An underwater survey vehicle carries sonar, camera and lamp in a flooded nose. This part is the clear front that covers them. Stations count forward from the shoulder of the nose ring behind it.
- Sits over the ring's spigot, 193.4 mm across and 7 mm long, and continues a hull 200 mm across.
- Three straps reach forward over it and take M3 screws 13 mm ahead of the shoulder, at the crown and 120° to each side.
- Clears a sonar head with a round nose, 44 mm across, that reaches 141 mm forward, 32 mm off the axis; and a guard that reaches 93 mm from the axis 35 mm ahead of the shoulder.
- Camera and sonar work through it, and so do a Doppler log that looks down and an acoustic modem.
- Fills when launched and empties when lifted. Water pressure is equal on both sides; cruising pushes with up to 27 N.
- 20 a year.

Since the nose floods, this is a thin cover and no pressure window. Acrylic is clear, and at twenty a year a sheet vacuum-formed over a plug needs only that plug. The sheet thins as it is drawn: the plug has 3.2 times the area of its mouth, so 5 mm clamped close round it would come down to 1.6 mm. An 8 mm sheet, clamped 10 mm clear of the plug all round, averages about 2.8 mm, so I count on a 2.8 mm wall. It stays thicker at the tip and gets thinner at the skirt, so the first dome has to be measured there.

The shape is a hemisphere of 98.7 mm radius on a 61 mm skirt. The skirt opens by 1.2° a side, so that it leaves the plug, and reaches the hull's 100 mm radius at the seam. Inside it clears the spigot by about 0.35 mm at the spigot's front edge, and the guard by 3.4 mm.

Three 3.4 mm holes take the straps' screws. Two 8 mm holes beside the keel drain it, and a 4 mm hole just off the crown lets the air out. How much sound the wall costs the sonar, the log and the modem has to be tested.

CAD program (build123d, mm):

```python
"""Dome. y runs aft along the axis, with the nose ring's shoulder at y = 160 and the dome's tip near y = 0; x points to port, z up."""

import math
from typing import NamedTuple
from build123d import *

HULL_R = 100  # the hull's radius
RING_Y = 160
SEAM_GAP = 0.15  # each panel ends this far short of its seam
VENT_D, VENT_ANGLE = 4, 100  # each flooded bay lets its air out just to starboard of the crown
DOME_WALL, DOME_SKIRT, DOME_DRAFT = 2.8, 61, 1.2
LATCH_ANGLES = (90, 210, 330)
LATCH_DOME_Y = 147
PITCH = {2: 0.4, 3: 0.5, 4: 0.7, 5: 0.8, 6: 1, 10: 1.5, 12: 1, 16: 1}
CLEAR = {2: 2.4, 3: 3.4, 4: 4.5, 5: 5.5, 6: 6.6}
UP = (0, 0, 1)
AFT = (0, 1, 0)


def sketch(*points, on=Plane.XY):
    """A closed outline. As on a drawing, a corner may carry "C0.5" (chamfer) or "R3" (radius); "A800" reaches the point by an arc, which turns left if positive."""
    corners, path = [Vector(p[0], p[1]) for p in points], []
    for k, (p, c) in enumerate(zip(points, corners)):
        mark, size = (p[2][0], float(p[2][1:])) if len(p) > 2 else ("", 0)
        back, ahead = (corners[k - 1] - c).normalized(), (corners[(k + 1) % len(points)] - c).normalized()
        if mark == "C":
            path += [(c + back * size, 0), (c + ahead * size, 0)]
        elif mark == "R":
            leg = size / math.tan(math.acos(back.dot(ahead)) / 2)
            path += [(c + back * leg, 0), (c + ahead * leg, math.copysign(size, ahead.cross(back).Z))]
        else:
            path.append((c, size))
    edges = []
    for (a, _), (b, radius) in zip(path[-1:] + path, path):
        if radius:
            sag = radius - math.copysign(math.sqrt(max(radius**2 - (b - a).length ** 2 / 4, 0)), radius)
            edges.append(Edge.make_three_point_arc(a, (a + b) / 2 + (b - a).normalized().cross(Vector(UP)) * sag, b))
        elif (b - a).length > 1e-6:
            edges.append(Edge.make_line(a, b))
    return on * Face(Wire(edges))


def polar(r, angle):
    return r * math.cos(math.radians(angle)), r * math.sin(math.radians(angle))


def radial(angle, y, r):
    x, z = polar(1, angle)
    return Plane(origin=(r * x, y, r * z), x_dir=AFT, z_dir=(x, 0, z)).location


def round_about(angles, ys, r):
    return [radial(a, y, r) for y in ys for a in angles]


def beside(angle, axes=(0, 90, 180, 270)):
    return [a + s * angle for a in axes for s in (-1, 1)]


class Holes(NamedTuple):
    """Like holes: plain, dimple (drilled so deep and no further), reamed, sunk (for a countersunk screw of size d), tapped (through) or blind (tapped so deep, and drilled on so much further)."""

    kind: str
    d: float
    depth: float
    spots: list
    further: float = 0

    @property
    def core(self):
        return self.d - PITCH[self.d]

    @property
    def drilled(self):
        return self.depth + max(self.further, 2 * PITCH[self.d]) if self.kind == "blind" else self.depth

    @property
    def threads(self):
        return [{"male": False, "d": self.d, "pitch": PITCH[self.d], "from": list(s.position), "to": list((s * Pos(0, 0, -self.depth)).position)} for s in self.spots]


def drill(*rows):
    for row in rows:
        with Locations(*row.spots):
            if row.kind == "sunk":
                CounterSinkHole(CLEAR[row.d] / 2, 1.12 * row.d, row.depth, 90)  # ISO 10642
            else:
                Hole(row.d / 2, row.depth)
            if row.kind == "blind":
                Hole(row.core / 2, row.drilled)


DOME_R = HULL_R - DOME_SKIRT * math.tan(math.radians(DOME_DRAFT))
DOME_Y = RING_Y - DOME_SKIRT
LATCH_DOME_R = HULL_R - (RING_Y - LATCH_DOME_Y) * math.tan(math.radians(DOME_DRAFT))
DOME_HOLES = Holes("plain", CLEAR[3], DOME_WALL + 1, round_about(LATCH_ANGLES, [LATCH_DOME_Y], LATCH_DOME_R))
DOME_DRAINS = Holes("plain", 8, DOME_WALL + 2, round_about(beside(12, [270]), [140], HULL_R))
DOME_VENT = Holes("plain", VENT_D, DOME_WALL + 1, round_about([VENT_ANGLE], [LATCH_DOME_Y], LATCH_DOME_R))


def dome_section(depth, end=RING_Y - SEAM_GAP):
    r = DOME_R - depth
    return [(0, DOME_Y - r), (r, DOME_Y, f"A{r}"), (r + (end - DOME_Y) * math.tan(math.radians(DOME_DRAFT)), end), (0, end)]


with BuildPart() as dome:
    revolve(sketch(*dome_section(0)), Axis.Y)
    revolve(sketch(*dome_section(DOME_WALL, RING_Y + 1)), Axis.Y, mode=Mode.SUBTRACT)
    drill(DOME_HOLES, DOME_DRAINS, DOME_VENT)

result = dome.part
```
